A spring cylinder on a robot arm has a round opening in its rear end, and we need something to close it. The opening is 60 mm across, in the middle of a machined boss face 124 across. Four M6 threads lie on a circle of 86 round the same centre, at 45° to the cylinder's upright.

No moving part inside reaches the opening, and the springs don't press on it. The cylinder must breathe, though: a bar 38 mm thick slides in and out at its front end, over 244 mm and at up to 0.34 m/s. Outside there is dust and oil mist. The cap comes off now and then for a look at the nut on the bar's rear end. Yearly need: 300.

With no pressure and no spring load, a flat disc is enough. It is laser cut from S235 sheet of 4.76 mm and painted.

The disc is 104 across. It covers the 60 mm opening by 22 all round, leaves 4 mm outside the M6 screw heads, and stays 10 mm inside the edge of the boss. Four holes of 6.6 on the circle of 86 take the screws, so the cap comes off with one key.

A hole of 8 in the middle lets the cylinder breathe. The bar displaces 1134 mm² x 0.34 m/s, which through 50 mm² makes an air speed of about 8 m/s. That is slow enough not to build up pressure, and the hole is small enough to keep out coarse chips. It doesn't stop dust, so the springs inside need their grease.

CAD program (CadQuery, mm):

```python
"""Barrel cap."""

import cadquery as cq

CAP_D, CAP_T, CAP_VENT = 104, 4.76, 8
CAP_BOLT_CIRCLE = 2 * 43
CLEARANCE = 6.6  # ISO 273 holes

result = (
    cq.Workplane("XY")
    .circle(CAP_D / 2)
    .circle(CAP_VENT / 2)
    .extrude(CAP_T)
    .cut(
        cq.Workplane("XY")
        .polarArray(CAP_BOLT_CIRCLE / 2, 45, 360, 4)
        .circle(CLEARANCE / 2)
        .extrude(CAP_T)
    )
)
```
